- Four of these hold a robot's moulded front pelvis cover out from the pelvis plate; 400 a year.
- From the plate's face to the boss in the cover: 136 mm, square to both.
- Plate end: an M5 screw comes through the 8 mm plate from behind and reaches 12 mm past it.
- Cover end: an M3 stud, already in the cover's insert, stands out 5 mm.
- If somebody pushes sideways on the cover with 100 N at one pillar, it should give no more than 2 mm.

The distance fixes the length, so the choice left is diameter. As a cantilever of 136 mm in aluminium, a 12 mm bar gives 1.2 mm under 100 N. An 8 mm bar would give 6 mm.

Bright 6061 bar already has the right outside, so the lathe only faces it to length, chamfers the ends and taps them. The M5 thread is 14 mm deep and takes the screw's 12 mm with room to spare; the M3 thread is 7 mm deep for the stud's 5 mm.

At the plate the push makes 13.6 N m, or 83 MPa round the threaded hole. There a face 11 mm across seats on the plate, drawn up by the screw.

The part in CadQuery (millimetres):

```python
"""Pillar. Its cover end is z = 0, and the plate's face is z = 136."""

import cadquery as cq

PITCH = {2.5: 0.45, 3: 0.5, 4: 0.7, 5: 0.8, 6: 1, 8: 1.25, 10: 1.5, 12: 1.75}
LEAD = 0.4  # lead-in chamfer
PILLAR_D = 12
PILLAR_L = 136


def tapped(face, d, depth):
    """Tool for a tapped hole and its tap drill, from a workplane whose z points out of the metal."""
    thread = face.circle(d / 2).extrude(-depth)
    drill = face.circle(round(d - PITCH[d], 2) / 2).extrude(-(depth + 3 * PITCH[d]))
    return thread.union(drill)


def make_pillar():
    pillar = cq.Workplane("XY").circle(PILLAR_D / 2).extrude(PILLAR_L).faces("|Z").edges().chamfer(LEAD)
    cover_end = cq.Workplane("XY").workplane(invert=True)
    plate_end = cq.Workplane("XY").workplane(offset=PILLAR_L)
    return pillar.cut(tapped(cover_end, 3, 7)).cut(tapped(plate_end, 5, 14))


result = make_pillar()
```
